We need the right wall of a small robot's body, 5,000 a year. It carries the shoulder servo and closes a box 48 mm deep and 105 mm high, covering the edges of the other four walls.

Datum: middle of the inner face.
- Shoulder axis: 3 forward, 33 up. Servo case 22.8 × 12.2, from 6.1 above the axis to 16.7 below. Lug screws M2, 8.6 above and 19.2 below the axis. The case stands 4.3 ahead of its lugs and mustn't stick out of the wall.
- Four corner blocks inside, at 15 fore and aft, 42 up and down: each has a 5 mm spigot, 1 high, round a 2.9 mm screw. Each also has a 2.4 mm hole at 13 and 33, to stop it turning.
- Accessories: M3 at 15 fore and aft, 6 and 24 up and down.

Loads: 50 N down on the top edge; 0.15 N·m from the servo. Indoor use by pupils.

The wall has to locate four blocks and sink a servo, so it needs features on its inner face. At 5,000 a year I mould it in ABS, and pads, pegs and pockets come in the same shot.

The plate is 2.5 mm thick, but the servo stands 4.3 mm ahead of its lugs. A 2 mm pad under each lug makes 4.5 mm, so the case ends 0.2 mm below the outer face. Each pad is a 4.8 mm boss with a thin rib across it, which supports the lug without a thick lump. The window has 0.5 mm of play in both directions.

Each block's spigot enters a 5.2 mm pocket, 1 mm deep, so the spigots carry the hand load and not the screws. Each bears over the 0.7 mm below its bevel, so 12.5 N gives 12.5 / (5 × 0.7) = 3.6 MPa. Four 2.2 mm pegs stop the blocks turning while their screws are driven. Their tips are bevelled to find the holes.

The model, in build123d:

```python
"""Right side plate, drawn lying flat: the middle of its inner face is the origin, x runs forward, y up and z outward."""

from build123d import *

GRID = 6
PLATE_T = 2.5  # this plate and the walls whose edges it covers
LEG_T = 3  # the leg plates' thickness; here it only sets how deep the window's cutter reaches
EDGE_R = 0.6  # round on the rim of every plate
M3_HOLE = 3.4
M2_HOLE = 2.2
SIDES = (1, -1)  # left, right
SERVO_L, SERVO_W = 22.8, 12.2
SERVO_NEAR = 6.1  # output's axis to the end where the lead leaves
SERVO_MID = SERVO_NEAR - SERVO_L / 2
LUG_PITCH = 27.8
LUG_HOLES = (SERVO_MID - LUG_PITCH / 2, SERVO_MID + LUG_PITCH / 2)
WINDOW_L, WINDOW_W = SERVO_L + 0.5, SERVO_W + 0.5
PAD_D = 4.8
PAD_RIB = 1.2
PAD_W = 10
SHOULDER_PAD_H = 2
TORSO_D = 48
TORSO_H = 105
TORSO_Z = 130  # middle, above the floor
ROOM_Y = TORSO_D / 2 - PLATE_T
ROOM_Z = TORSO_H / 2 - PLATE_T
SIDE_CORNER_R = 3
CORNER_Y = 2.5 * GRID
SIDE_SCREW_Z = 7 * GRID
SIDE_HOLES = [(y, z) for y in (-CORNER_Y, CORNER_Y) for z in (-24, -6, 6, 24)]
SPIGOT_D, SPIGOT_H, SPIGOT_PLAY, LEAD_IN = 5, 1, 0.2, 0.3
PEG_OUT = 8.5
PEG_DROP = 17
PEG_D = 2.2
PEG_H = 2.5
SHOULDER_Y, SHOULDER_Z = -3, 163
ON_FLOOR = (Align.CENTER, Align.CENTER, Align.MIN)
HANGING = (Align.CENTER, Align.CENTER, Align.MAX)


def round_rim(plate):
    """Rounds both edges of a plate's outline."""
    ends = plate.faces().sort_by(Axis.Z)
    fillet(ends[0].outer_wire().edges() + ends[-1].outer_wire().edges(), EDGE_R)


def holes(d, points):
    with Locations(*points):
        Hole(d / 2)


def four(x, y):
    return [(sx * x, sy * y) for sx in SIDES for sy in SIDES]


def corner_seats(x, y):
    """A plate's four corner screws, each in a pocket for its block's spigot."""
    holes(M3_HOLE, four(x, y))
    with Locations(*four(x, y)):
        Cylinder((SPIGOT_D + SPIGOT_PLAY) / 2, SPIGOT_H, align=ON_FLOOR, mode=Mode.SUBTRACT)


def pilot_pin(d, height):
    """A spigot or peg with its lead-in."""
    Cylinder(d / 2, height - LEAD_IN, align=ON_FLOOR)
    with Locations((0, 0, height)):
        Cone(d / 2, d / 2 - LEAD_IN, LEAD_IN, align=HANGING)


def inside(points, z=0.0):
    """Places on a plate's inner face, pointing into the torso."""
    return Locations(*[Location((*p, z), (180, 0, 0)) for p in points])


def servo_window(at, lead_angle, pad_h=0.0):
    """Window and lug holes for a micro servo whose output stands at `at`; each pad is a boss with a rib across it."""
    with Locations(Location(at, lead_angle)):
        if pad_h:
            with Locations(*[(x, 0) for x in LUG_HOLES]):
                Cylinder(PAD_D / 2, pad_h, align=HANGING)
                Box(PAD_RIB, PAD_W, pad_h, align=HANGING)
        with Locations((SERVO_MID, 0)):
            Box(WINDOW_L, WINDOW_W, 4 * LEG_T, mode=Mode.SUBTRACT)
        holes(M2_HOLE, [(x, 0) for x in LUG_HOLES])


def make_left_side_plate():
    with BuildPart() as plate:
        with BuildSketch():
            RectangleRounded(TORSO_D, TORSO_H, SIDE_CORNER_R)
        extrude(amount=PLATE_T)
        round_rim(plate)
        servo_window((SHOULDER_Y, SHOULDER_Z - TORSO_Z), 90, SHOULDER_PAD_H)
        corner_seats(CORNER_Y, SIDE_SCREW_Z)
        holes(M3_HOLE, SIDE_HOLES)
        with inside(four(ROOM_Y - PEG_OUT, ROOM_Z - PEG_DROP)):
            pilot_pin(PEG_D, PEG_H)
    return plate.part


with BuildPart() as plate:
    add(make_left_side_plate())
    mirror(about=Plane.YZ, mode=Mode.REPLACE)

result = plate.part
```
